The incubator has one deliberate cold spot, the middle of its chamber floor, where surplus moisture condenses. I need the part that brings room air up to it and takes it away again.

- **Datum:** top of the steel deck, on the axis of its 114 mm hole. A duct below feeds the rear half of this hole; the front half is the way out. The duct's front wall, 1 mm thick, crosses under the hole just behind its axis and ends at the deck's underside, 1.5 mm below the datum.
- **Above:** the chamber's flat underside, 92.5 mm over the deck. The chamber slides in from the front after your part is in place.
- **Around:** a 121 mm hole in the insulation, then a 120 mm hole in the hot-air jacket's floor, 61.5 mm up. The part is dropped in through both.

Jacket air must not mix with the cooling air. A 2 W fan drives the latter, from 18 °C. In the hot cycle the chamber reaches 180 °C, and the jacket's cut-out opens at 220 °C. Volume is 1,500 a year.

One hole has to serve as both inlet and outlet, so the part is a tube with a web across it. Air rises behind the web, crosses under the chamber floor and sinks in front.

I mould it in silicone, which bears the hot cycle, conducts little heat and seals by being squeezed. The tube is 93.5 mm high in a 92.5 mm gap, so the chamber presses it down by 1 mm. Its foot is 120 mm outside and 114 mm inside, to match the deck's hole.

The web ends 16 mm below the rim, or about 15.8 mm once the chamber is in, as the squeeze is spread over the tube's whole height. That passage is 15.8 × 112 = 1,770 mm², little more than a third of the 4,900 mm² in each half of the tube, so the air moves fastest where it cools the floor.

The wall leans inward by 0.9 mm toward the top, and the web thickens from 2 to 3.4 mm. The two cores beside the web can therefore be drawn out downward.

At its foot the web has a tongue 1.5 mm deep, 2 mm thick and 113 mm wide, which reaches down through the deck's hole to the duct's front wall. A web that stops level with the deck's top leaves a slot of 1.5 × 114 = 171 mm² over that wall, a tenth of the passage at the top, through which fresh air slips straight to the way out.

The model, in build123d:

```python
"""Riser. Cooling air rises behind the web, sweeps the middle of the chamber's floor, and sinks in front."""

from build123d import *

ZC = 626  # middle of the chamber
T = 1.5
DECK_Z = 156
CH = 750
FLOOR_Z = ZC - CH / 2
RISER_D = 120
RISER_WALL = 3
RISER_GAP = 16
UP = (Align.CENTER, Align.CENTER, Align.MIN)
CUT = Mode.SUBTRACT

tall, r = FLOOR_Z - DECK_Z - T, RISER_D / 2  # the chamber presses it down by 1
with BuildPart() as part:
    Cone(r, r - 0.9, tall, align=UP)
    Cone(r - RISER_WALL, r - RISER_WALL - 0.9, tall, align=UP, mode=CUT)
    with BuildSketch(Plane.YZ):
        Polygon((-1, 0), (1, 0), (1.7, tall - RISER_GAP), (-1.7, tall - RISER_GAP), align=None)
    extrude(amount=r - 2, both=True)
    with Locations((0, 0, -T)):  # tongue, through the deck's hole down to the duct's front wall
        Box(2 * (r - RISER_WALL) - 1, 2, T, align=UP)

result = part.part
```
